Four screws hold a moulded encoder cover on a motor. Each passes through the cover and an aluminium plate into the motor's frame.

Distances are from the washer's outer face, where the head bears:
- The frame starts at 33 mm. Its M3 thread is 9 mm deep.
- The holes in cover and plate are 3.4 mm at their narrowest.
- The head lies in a pocket 3 mm deep and must not stand out of it. The washer is 7 mm across.
- The screw squeezes a thin rubber gasket until hard stops meet. There is no other working load.
- It is driven from straight behind with a hand or power driver, and comes out again when the encoder is serviced.
- Indoor air with splashing water.
- 80,000 a year.

The frame's thread lies between 33 and 42 mm from the head. A length of 40 mm puts 7 mm into it, more than twice the diameter, and cannot bottom. ISO 7045 lists M3 screws with this head only up to 30 mm, so at 80,000 a year I have it cold headed from C10C wire, with a rolled thread and zinc plating. The load is only a gasket's squeeze, so hardening is not needed.

A pan head 5.6 mm across and 2.4 mm high stays 0.6 mm below the pocket's mouth and bears well inside the washer. The cross recess is a Phillips of size 1 (ISO 4757, type H), as on a standard M3 pan head, and is formed in the same heading blow as the rounded top. In a plain cross with straight walls a tapered driver would ride on the upper edges and not seat. The wings taper from 2.87 mm across at the mouth to 1.27 mm at a depth of 1.6 mm, and the point below them ends 0.46 mm above the head's underside. The program draws the main sizes; the heading punch takes its exact profile from the standard. The tip is tapered, so that it finds the thread at the end of a long blind hole.

CAD program (build123d, mm):

```python
"""Cover screw."""

from build123d import *

COVER_SCREW_L = 40


def half_section(points):
    """A profile of (radius, height) points, to be revolved about z."""
    with BuildSketch(Plane.XZ) as sketch:
        with BuildLine():
            Polyline(*points, close=True)
        make_face()
    return sketch.sketch


PAN_HEADS = {2: (4, 1.6), 2.2: (4.2, 1.8), 2.5: (5, 2.1), 2.9: (5.5, 2.4), 3: (5.6, 2.4)}  # ISO 7045 and tapping screws: head, height
PAN_ROUNDING = 0.55  # share of the head's height
# Phillips recess, size 1; the heading punch takes its exact profile from ISO 4757, type H
RECESS_D, RECESS_FOOT_D = 2.87, 1.27  # across the wings, at the mouth and at their foot
RECESS_FOOT, RECESS_POINT = 1.6, 1.94  # depths
WING_W, CORE_D, FLANK_SLOPE = 0.7, 1.2, 0.06  # wing and core at the mouth, and how fast each side closes in


def shank(d, length):
    return [(0, -length), (0.38 * d, -length), (d / 2, 0.12 * d - length), (d / 2, 0)]


def cross_recess():
    """The tool for a recess that goes down from z = 0: crossed wings and a core, cut to the cone and point of the driver."""
    low, wing, core = RECESS_POINT + 0.1, WING_W / 2, CORE_D / 2
    closed = FLANK_SLOPE * low
    with BuildPart() as tool:
        for plane in (Plane.XZ, Plane.YZ):
            with BuildSketch(plane):
                Polygon((-wing, 0), (closed - wing, -low), (wing - closed, -low), (wing, 0), align=None)
            extrude(amount=RECESS_D, both=True)
        revolve(half_section([(0, 0), (core, 0), (core - closed, -low), (0, -low)]), Axis.Z)
        revolve(half_section([(0, 0), (RECESS_D / 2, 0), (RECESS_FOOT_D / 2, -RECESS_FOOT), (0, -RECESS_POINT)]), Axis.Z, mode=Mode.INTERSECT)
    return tool.part


d = 3
length = COVER_SCREW_L

head, height = PAN_HEADS[d]
with BuildPart() as screw:
    revolve(half_section([*shank(d, length), (head / 2, 0), (head / 2, height), (0, height)]), Axis.Z)
    fillet(screw.edges().group_by(Axis.Z)[-1], PAN_ROUNDING * height)
    with Locations((0, 0, height)):
        add(cross_recess(), mode=Mode.SUBTRACT)

result = screw.part
```
